- Supports a 12 mm plastic drive shaft in a small steering carriage, under water.
- Datum: the end face of the carriage's boss, 22.4 mm across. Depths run into the boss.
- Boss: bore 17.9 mm near the mouth, 17.6 mm at 12.5 mm depth.
- Shaft: smooth and round from 4 mm depth on. A 15 mm collar begins at 13 mm depth, and the bearing must stop it from coming out.
- Outside the boss, a fixed ledge passes 1.7 mm from the datum face.
- The shaft pivots at a point 126 mm outside the boss. The carriage moves 5.25 mm sideways, so the shaft tilts 2.2° in the bearing while it turns at 210 rpm.
- Radial load about 33 N running, 260 N with the wheel jammed.
- Grit, no grease. 60,000 a year.

A long close bore would bind as soon as the shaft tilts, and a ball-shaped bearing would add a piece. A short land with some play does the job. The land is 8 mm long and 12.35 mm in diameter, which allows atan(0.35/8) = 2.5° against the 2.2° needed. Beyond the land the bore flares at both ends.

Even with the wheel jammed, the mean pressure is only 260/(12 × 8) = 2.7 MPa. Acetal carries that wet and without grease, and doesn't swell on to the shaft.

The body is 14 mm long and presses into the boss on six small crush ribs. Its inner end stops 0.5 mm short of the shaft's collar and so keeps the shaft in. A 1.5 mm flange rests on the boss's face, 0.2 mm from the passing ledge, so the bearing can't work loose.

Two core pins meet in the middle of the land, and no slides are needed.

CAD program (CadQuery, mm):

```python
"""Slide bearing."""

import math
import cadquery as cq

DRAFT = 0.65
HALF_SHAFT_D = 12
LEFT_COLLAR_X = 101.1
SLIDE_IN = -86.6
SLIDE_BORE = 17.6
SLIDE_BOSS_D = 22.4
SLIDE_FLANGE = 1.5
SLIDE_BEARING_X, SLIDE_LAND, SWING_PLAY = -96, 8, 0.35  # the play lets the shaft swing 2.2 degrees in the land
SLIDE_SEAT_X = 0.5 - LEFT_COLLAR_X
BUSH_RIBS = 6


def lean(depth, angle=DRAFT):
    return abs(depth) * math.tan(math.radians(angle))


def make_slide_bearing():
    """From the middle of its land, with z pointing out of the boss, whose end face lies at z = 7.9; the bore opens beyond the land, so that the shaft can swing"""
    start, end, land = SLIDE_SEAT_X - SLIDE_BEARING_X, SLIDE_IN - SLIDE_BEARING_X, SLIDE_LAND / 2
    r, seat, flange = (HALF_SHAFT_D + SWING_PLAY) / 2, SLIDE_BORE / 2 - 0.05, end - SLIDE_FLANGE
    bearing = (
        cq.Workplane("XZ")
        .polyline([(r + 0.4, start), (seat - 0.4, start), (seat, start + 0.5), (seat + lean(flange - start - 0.5), flange),
                   (SLIDE_BOSS_D / 2, flange), (SLIDE_BOSS_D / 2, end), (r + 0.6, end), (r, land), (r, -land)])
        .close()
        .revolve(360, (0, 0, 0), (0, 1, 0))
    )
    crest = seat + 0.1
    rib = (
        cq.Workplane("XZ")
        .polyline([(seat - 0.3, start + 0.5), (crest, start + 1.5), (crest + lean(flange - start - 1.5), flange), (seat - 0.3, flange)])
        .close()
        .extrude(0.5, both=True)
    )
    for i in range(BUSH_RIBS):  # crush ribs
        bearing = bearing.union(rib.rotate((0, 0, 0), (0, 0, 1), i * 360 / BUSH_RIBS))
    return bearing


result = make_slide_bearing()
```
